A belt pulley must be driven by a gearbox whose shaft plugs straight into the pulley's own shaft. Take the pulley's mid-plane as datum, with the gearbox side positive. The pulley is 30 mm long, with a 30 H7 bore and a keyway for an 8 x 7 x 20 key. A 25 x 47 x 12 ball bearing begins at −16 and a 30 x 55 x 13 one at +17; their inner rings need shoulders of at least 28.2 and 34.6 mm. The gearbox's face lies at +42, and its shaft is 14 h7 x 35 with a 5 x 5 x 25 key. Keep 5 mm clear of that face; on the other side there is room to −36. The torque peaks at 24.4 N m and the belt pulls 2,350 N across the shaft; 400 a year.

Plugging one shaft into the other calls for a hollow part with accurate seats inside and out. I turn it from C45, ream the bore to 14 mm and grind the seats from that bore, so that they run true to it.

It is 65 mm long and ends 6 mm short of the gearbox's face. The diameters step from 25 to 30 mm, then a 37 mm collar, then 30 mm. The collar stops the pulley on one side and the larger bearing on the other. The 30 mm seat is itself the smaller bearing's shoulder.

The inner keyway is broached. From the blind end a 19.5 mm bore, 14 mm deep, lets reamer and broach run out; the keyway's corners lie on 19.3 mm.

The two keyways face opposite ways. That leaves 4 mm of steel under the pulley's key; on the same side it would be 1.7 mm.

The part in OpenSCAD (millimetres):

```openscad
// Drive shaft. The origin is in the middle of the pulley. The gearbox's keyed shaft goes in from +z; its keyway points to +x, the pulley's to -x.

$fn = 96;
eps = 0.01;

LEAD = 0.5;  // lead-in of the bores
TIGHT = 0.02;
RELIEF_W = 1.5;  // run-out for the wheel at ground shoulders
RELIEF_DEEP = 0.2;
PULLEY_W = 27;
PULLEY_BORE = 30;
RIM_T = 1.5;
PULLEY_L = PULLEY_W + 2 * RIM_T;
PULLEY_TIGHT = 0.035;  // H7/r6
PULLEY_KEY = 8;
PULLEY_KEY_H = 7;
PULLEY_KEY_L = 20;
PULLEY_KEY_DEEP = 4;
B6005 = [25, 47, 12, 32, 0.6];  // blind end: abutments of 28.2 at least and 43.8 at most
B6006 = [30, 55, 13, 38.2, 1];  // drive end: abutments of 34.6 at least and 50.4 at most
SUPPORT_X = 23;
SUPPORT_T = 14;
SUPPORT_IN = SUPPORT_X - SUPPORT_T / 2;  // from the pulley's middle to each support, and to the blind end's bearing
COLLAR_D = 37;
COLLAR_L = 2;
JOURNAL_L = 13;
SHAFT_LEAD = 0.3;
COLLAR_END = PULLEY_L / 2 + COLLAR_L;
GEARBOX_SUPPORT_T = 26;
GEARBOX_GAP = 6;  // the hollow shaft ends this far under the face, clear of the gearbox's pilot and collar
SOCKET_D = 14;  // the hollow shaft's H7 bore and its keyway
SOCKET_KEY = 5;
SOCKET_KEYWAY = 2.3;
RUN_OUT_D = 19.5;  // the reamer and the broach run out into this bore
RUN_OUT_L = 14;
SHAFT_FRONT = SUPPORT_IN + GEARBOX_SUPPORT_T - GEARBOX_GAP;
SHAFT_BACK = -SUPPORT_IN - JOURNAL_L;

// Groove in a journal, in the half section: diameter, z of the shoulder, the side of it on which the journal lies.
module relief(d, shoulder, side) {
    translate([d / 2, shoulder + side * RELIEF_W / 2])
        square([2 * RELIEF_DEEP, RELIEF_W], center = true);
}

// Half section of the stepped shaft and its bores, x being the radius and y the height.
module section() {
    blind_r = (B6005[0] + TIGHT / 2) / 2;  // k5
    pulley_r = (PULLEY_BORE + PULLEY_TIGHT) / 2;
    collar_r = COLLAR_D / 2;
    drive_r = (B6006[0] + TIGHT / 2) / 2;  // k5
    socket_r = SOCKET_D / 2;
    run_out_r = RUN_OUT_D / 2;

    difference() {
        polygon([
            // blind end's journal
            [blind_r - SHAFT_LEAD, SHAFT_BACK],
            [blind_r, SHAFT_BACK + SHAFT_LEAD],
            [blind_r, -SUPPORT_IN],
            // pulley's seat
            [pulley_r - SHAFT_LEAD, -SUPPORT_IN],
            [pulley_r, -SUPPORT_IN + SHAFT_LEAD],
            [pulley_r, PULLEY_L / 2],
            // collar
            [collar_r - SHAFT_LEAD, PULLEY_L / 2],
            [collar_r, PULLEY_L / 2 + SHAFT_LEAD],
            [collar_r, COLLAR_END - SHAFT_LEAD],
            [collar_r - SHAFT_LEAD, COLLAR_END],
            // drive end's journal
            [drive_r, COLLAR_END],
            [drive_r, SHAFT_FRONT - SHAFT_LEAD],
            [drive_r - SHAFT_LEAD, SHAFT_FRONT],
            // socket
            [socket_r + LEAD, SHAFT_FRONT],
            [socket_r, SHAFT_FRONT - LEAD],
            [socket_r, SHAFT_BACK + RUN_OUT_L + run_out_r - socket_r],
            // run-out
            [run_out_r, SHAFT_BACK + RUN_OUT_L],
            [run_out_r, SHAFT_BACK + LEAD],
            [run_out_r + LEAD, SHAFT_BACK]
        ]);
        relief(B6005[0], -SUPPORT_IN, -1);
        relief(PULLEY_BORE, PULLEY_L / 2, -1);
        relief(B6006[0], COLLAR_END, 1);
    }
}

module socket_keyway() {
    translate([0, -SOCKET_KEY / 2, SHAFT_BACK - eps])
        cube([SOCKET_D / 2 + SOCKET_KEYWAY, SOCKET_KEY, SHAFT_FRONT - SHAFT_BACK + 2 * eps]);
}

module pulley_keyway() {
    translate([PULLEY_KEY_DEEP - PULLEY_BORE / 2, 0, 0])
        rotate([0, -90, 0])
            linear_extrude(PULLEY_KEY_H)
                hull()
                    for (side = [-1, 1])
                        translate([side * (PULLEY_KEY_L - PULLEY_KEY) / 2, 0])
                            circle(d = PULLEY_KEY);
}

difference() {
    rotate_extrude() section();
    socket_keyway();
    pulley_keyway();
}
```
